We need the bend that turns a robot's elbow joint into its forearm, 300 a year. Put the origin at the centre of the joint's output face, with z pointing into the joint.

Joint side: a socket of 106 mm, 15 deep, in a flange 118 mm across. Eight radial M4 countersunk screws sit 9.4 mm from the face, first at 22.5°, and a 3 mm dowel hole on radius 49.5 at +x.

Forearm side: the tube's axis runs along +x at z = -52, and its end face is at x = 70. The tube is 76 mm across with a 68 mm socket, 20 deep. Eight radial M4 screws, first at 22.5°, and one radial 3 mm dowel at +y sit 11 mm from that face.

Six wires pass through and must slide a little as the joint turns. The joint drives with 217 N m at peak. Keep it light, and smooth outside, since people work next to it.

A hollow right-angle bend that shrinks from 116 to 80 mm cannot be turned, and milling it inside is hopeless. At 300 a year a gravity die with a sand core forms it in A356, with a smooth horn outside and a clear way for the wires.

The sections swing round a tight 12 mm throat to fit the 52 mm offset. In the middle of the bend the wall is 3.5 mm. It thickens to 12 mm at both faces, which carry the machined spigots.

The joint's spigot is 14.5 mm long and bored to 92 mm, so its M4 threads have 7 mm of wall. The forearm's is 20 mm long and bored to 56, with 6 mm. This one has the smallest section: 217,000 / 16,700 = 13 MPa before the thread holes are counted.

Both spigots have 0.06 mm of play. The dowels set the angle, and a tighter fit would fight them.

Two edges are rounded. At the forearm's face the 80 mm rim stands 2 mm proud of the tube, where a square edge could scrape a hand: its radius is 1.5 mm, which leaves a flat of 77 mm and so gives the 76 mm tube its full seat. The wires slide over the mouth of the 56 mm bore, where a square edge could chafe them: its radius is 1 mm.

The part in build123d (millimetres):

```python
"""Elbow."""

from functools import cache
from build123d import *

ELBOW_OFFSET = 52
LEAD_IN = 0.5
SPIGOT_PLAY = 0.06
DOWEL_PLAY = 0.02
DRAW = 0.1  # a coupling's countersinks lie this much further from its face than the threads, so that the heads pull the faces tight
SEAL_SINK = 0.5
O_RING_GROOVE = {1: (1.5, 0.75), 1.5: (2, 1.15)}
SEAM_SLANT = 23
COUPLING_SCREWS = 8
COUPLING_START = 22.5
MOTOR_LEAD_ANGLE = 120
DOWEL_D = 3
DOWEL_DEPTH = 4.5
BEARING_WIDTH = 7
WAVE_SPRING = 1.5
BOARD = 1.6
READER_GAP = 0.5
REDUCER_RECESS = 2
GROOVE_W = 1.6
DECK = 4
BRIDGE_SKIRT = 2
BRIDGE_SCREW = 30
BRIDGE_THREAD = 6
UNDER_BOARD = 2.5
CODE_HUB = 0.5
EFFICIENCY = 0.75  # of a reducer under load


class Joint:
    """A joint module. z runs from the output face to the cap; the side port points along +x."""

    def __init__(self):
        # The torque that motor and reducer bear without a pause while holding or at welding speeds; at 2000 rpm the reducer's full life allows at_speed.
        self.rated = min(self.mean_limit, int(self.motor_torque * self.ratio * EFFICIENCY))
        self.r = self.d / 2
        self.spigot_h = self.ring_h + self.band_h
        self.coupling_z = self.ring_h + self.band_h / 2 - DRAW
        self.dowel_r = (self.spigot_d + self.spigot_bore) / 4
        self.nose_z = self.spigot_h + 0.5
        self.output_z = self.nose_z + self.floor
        self.race_z = self.output_z + self.output_h
        self.shield_z = self.race_z + self.race_h
        self.spline_top = self.shield_z - REDUCER_RECESS - 1.2
        self.recess_d = self.output_d + 1
        self.carrier_z = self.shield_z + self.flange
        self.seat_z = self.carrier_z + self.flange
        self.bulkhead_top = self.seat_z + self.bulkhead_h
        self.front_bearing_z = self.carrier_z - self.lip - BEARING_WIDTH
        self.groove_z = self.front_bearing_z - GROOVE_W
        self.shaft_z = self.front_bearing_z - 2
        self.wave_web_z = self.shaft_z - 4
        self.wave_z = self.output_z + 3.5
        self.seal_z = self.wave_z + SEAL_SINK
        self.sleeve_z = self.output_z + 2
        self.o_ring_sink = O_RING_GROOVE[self.cord][1] / 2
        self.stack_z = self.carrier_z + 1.5 + self.winding
        self.stack_top = self.stack_z + self.stack
        self.rear_bearing_z = self.stack_top + self.winding + 1.5
        self.shaft_room_z = self.carrier_z + 2, self.rear_bearing_z - 3
        self.spring_z = self.rear_bearing_z + BEARING_WIDTH
        self.brake_z = self.spring_z + WAVE_SPRING + self.lip
        self.reader_z = self.brake_z + self.pillars[0]
        self.motor_ring_z = self.reader_z - READER_GAP - self.code_h
        self.output_ring_z = self.reader_z + BOARD + READER_GAP
        self.deck_z = self.output_ring_z + self.code_h + CODE_HUB
        self.deck_top = self.deck_z + DECK
        self.tube_top = self.deck_top + 1
        self.tube_ends = [Pos(0, 0, self.nose_z) * Rot(180, 0, 0), Pos(0, 0, self.tube_top)]
        self.plug_slot = Rot(0, 0, MOTOR_LEAD_ANGLE) * Pos(self.lead_r - 0.5, 0, self.brake_z) * Rot(0, 0, 90)
        self.bridge_d, self.bridge_bore = self.carrier_d + 2 * BRIDGE_SKIRT, self.brake_d + 1
        self.bridge_screw_z = self.brake_z - BRIDGE_THREAD + BRIDGE_SCREW
        self.board_z = self.deck_top + UNDER_BOARD
        self.board_top = self.board_z + BOARD
        self.edge_r = self.board_d / 2 - 0.5
        self.well_z = self.board_top + self.pillars[1]
        self.pad_place = Rot(0, 0, MOTOR_LEAD_ANGLE) * Pos(self.phase_r + 2, 0, self.deck_top)
        self.port = Pos(self.port_x, 0, self.port_z) * Rot(0, 90, 0)
        self.seam = Plane(Pos(0, 0, self.seam_z) * Rot(0, -SEAM_SLANT, 0))


class Large(Joint):
    name = "Large"
    d, length, port_z, port_x, port_d, blend, seam_z, bevel, badge_d = 120, 160, 87, 74, 116, 6, 127, 7, 58
    ring_d, ring_h, band_h, band_seat = 118, 4.5, 10, 114
    wall, spigot_d, spigot_bore, floor, bulkhead_h, bulkhead_bore = 3.5, 106, 92, 6, 10, 92
    m, small_m, coupling_screw, reducer_screw, output_screw, brake_screw, cap_screw = 4, 3, 10, 35, 12, 20, 6  # screws
    size, ratio, at_speed, mean_limit, peak = 25, 121, 87, 140, 217  # high-torque reducer: N m at 2000 rpm, on average and at peak
    reducer_d, reducer_pcd, race_h, output_d, output_pcd, output_h, pilot_d, hat_d = 110, 102, 21, 85, 77, 13, 64, 63
    cord, flange_o_ring, shield_o_ring, track_d = 1.5, 65, 88, 20  # the seals of the grease chamber
    stator_d, stator_bore, stack, winding, rim, rotor_bore, motor_torque = 70, 51, 26, 5, 2, 40, 1.6
    flange, carrier_d, lip, lead_r, lead_hole = 3, 86, 2, 30, 7
    front_bearing, rear_bearing, tube_bearing, preload, seal_d = (35, 47), (30, 42), (17, 23), 250, 95  # 6807, 6806 and 6703; N
    shaft_bore, shaft_room, wave_pcd, flats, code_seat = 21, 33, 28, 26, 25
    brake_d, brake_h, brake_pcd, brake_torque = 68, 14, 60, 2
    code_d, code_h, tube_d, tube_bore = 44, 4, 19, 14  # encoder rings and cable tube
    motor_shim_d, output_shim_d = 35, 24  # DIN 988
    pillar_r, pillars, leg_w, pad, board_d, board_hole = 39, (20, 10), 20, (16, 36), 100, 24
    power_d, motor_lead_d, lanes, phase_r, loop_r, bight_r = 2.5, 4, (2, -3), 29, 25, 36  # harness
    link_d, link_bore, link_wall, link_flange_h, link_web, link_relief = 80, 64, 2.5, 34, 7, 8  # the link tube at this size's port


class Small(Joint):
    name = "Small"
    d, length, port_z, port_x, port_d, blend, seam_z, bevel, badge_d = 90, 121, 60, 60, 86, 3.5, 93, 5, 42
    ring_d, ring_h, band_h, band_seat = 88, 3.5, 8, 85
    wall, spigot_d, spigot_bore, floor, bulkhead_h, bulkhead_bore = 3, 78, 64, 5, 8.5, 67
    m, small_m, coupling_screw, reducer_screw, output_screw, brake_screw, cap_screw = 3, 2.5, 10, 30, 10, 16, 5  # screws
    size, ratio, at_speed, mean_limit, peak = 17, 101, 24, 39, 54  # reducer: N m at 2000 rpm, on average and at peak
    reducer_d, reducer_pcd, race_h, output_d, output_pcd, output_h, pilot_d, hat_d = 80, 74, 17, 60, 54, 9.5, 45, 44
    cord, flange_o_ring, shield_o_ring, track_d = 1, 46, 63, 15  # the seals of the grease chamber
    stator_d, stator_bore, stack, winding, rim, rotor_bore, motor_torque = 50, 35, 14, 4, 1.6, 26, 0.42
    flange, carrier_d, lip, lead_r, lead_hole = 2.5, 64, 1.5, 21, 5
    front_bearing, rear_bearing, tube_bearing, preload, seal_d = (25, 37), (20, 32), (12, 18), 100, 68  # 6805, 6804 and 6701; N
    shaft_bore, shaft_room, wave_pcd, flats, code_seat = 14, 21.5, 19.3, 17, 16
    brake_d, brake_h, brake_pcd, brake_torque = 48, 11, 41, 0.5
    code_d, code_h, tube_d, tube_bore = 30, 3, 13, 9.5  # encoder rings and cable tube
    motor_shim_d, output_shim_d = 22, 18  # DIN 988
    pillar_r, pillars, leg_w, pad, board_d, board_hole = 28, (15, 5), 16, (12, 26), 78, 16
    power_d, motor_lead_d, lanes, phase_r, loop_r, bight_r = 2.1, 3, (1.5, -2.3), 23, 18, 26  # harness
    link_d, link_bore, link_wall, link_flange_h, link_web, link_relief = 76, 62, 2, 22, 6, 0  # the link tube at this size's port


LARGE, SMALL = Large(), Small()
ELBOW_FACE, ELBOW_THROAT = 70, 12
ELBOW_ROWS = [(0, 116, 92), (15, 113, 103), (30, 107, 100), (45, 99, 92), (60, 91, 84), (75, 84, 74), (90, 80, 56)]  # angle, outside, and inside
ELBOW_SPIGOT_D, ELBOW_SPIGOT_H, ELBOW_SCREW_AT = 68, 20, 11
ELBOW_RIM_R, ELBOW_MOUTH_R = 1.5, 1  # the rim stands proud of the forearm's tube, and the wires slide over the bore's mouth
OUTWARD = Rot(0, 90, 0)
ELBOW_END = Pos(ELBOW_FACE, 0, -ELBOW_OFFSET) * OUTWARD
ELBOW_PIN = Rot(0, 0, 90) * Pos(SMALL.link_d / 2, 0, ELBOW_SCREW_AT) * OUTWARD


def profile(*corners, plane=Plane.XZ):
    """A closed outline through (radius, z) corners; a third number chamfers that corner or, if negative, rounds it."""
    with BuildSketch(plane) as outline:
        Polygon(*[c[:2] for c in corners], align=None)
        for x, y, size in (c for c in corners if len(c) == 3):
            corner = outline.vertices().sort_by_distance((x, y, 0))[0]
            chamfer(corner, size) if size > 0 else fillet(corner, -size)
    return outline.sketch


def spigot_profile(d, bore, height, place=Location()):
    """A hollow spigot with its lead-in, standing on the face at place."""
    r = (d - SPIGOT_PLAY) / 2
    return place * profile((bore / 2, 0), (r, 0), (r, height, LEAD_IN), (bore / 2, height))


def circle_of(radius, count, z=0, start=0):
    return [Rot(0, 0, start + k * 360 / count) * Pos(radius, 0, z) for k in range(count)]


def radial(d, z, place=Location()):
    """The places of a coupling's screws, facing outward on diameter d."""
    return [place * p * OUTWARD for p in circle_of(d / 2, COUPLING_SCREWS, z, COUPLING_START)]


def quartered_circle(d):
    """A round section whose four arcs keep a loft from twisting."""
    return Face(Wire([Edge.make_circle(d / 2, start_angle=start, end_angle=start + 90) for start in (0, 90, 180, 270)]))


@cache
def elbow_body(hollow):
    """The horn that turns from the third joint into the forearm, or the room inside it."""
    places = [Pos(ELBOW_FACE, 0, 0) * Rot(0, -angle, 0) * Pos(-ELBOW_THROAT - outside / 2, 0, 0) for angle, outside, _ in ELBOW_ROWS]
    with BuildPart() as body:
        loft([place * quartered_circle(inside if hollow else outside) for place, (_, outside, inside) in zip(places, ELBOW_ROWS)])
    return body.part


j = LARGE
with BuildPart() as part:
    add(elbow_body(False))
    fillet(part.faces().sort_by(Axis.X)[-1].edges(), ELBOW_RIM_R)
    add(elbow_body(True), mode=Mode.SUBTRACT)
    revolve(spigot_profile(j.spigot_d, j.spigot_bore, j.spigot_h), Axis.Z)
    revolve(spigot_profile(ELBOW_SPIGOT_D, ELBOW_ROWS[-1][2], ELBOW_SPIGOT_H, ELBOW_END), Axis(ELBOW_END))
    fillet(part.faces().sort_by(Axis.X)[-1].inner_wires()[0].edges(), ELBOW_MOUTH_R)
    with Locations(radial(j.spigot_d, j.coupling_z) + radial(ELBOW_SPIGOT_D, ELBOW_SCREW_AT, ELBOW_END)):
        Hole(j.m / 2, 9)
    with Locations((j.dowel_r, 0, j.spigot_h)):
        Hole(DOWEL_D / 2, DOWEL_DEPTH + 1)
    with Locations(ELBOW_END * ELBOW_PIN):
        Hole((DOWEL_D + DOWEL_PLAY) / 2, 12)

result = part.part
```
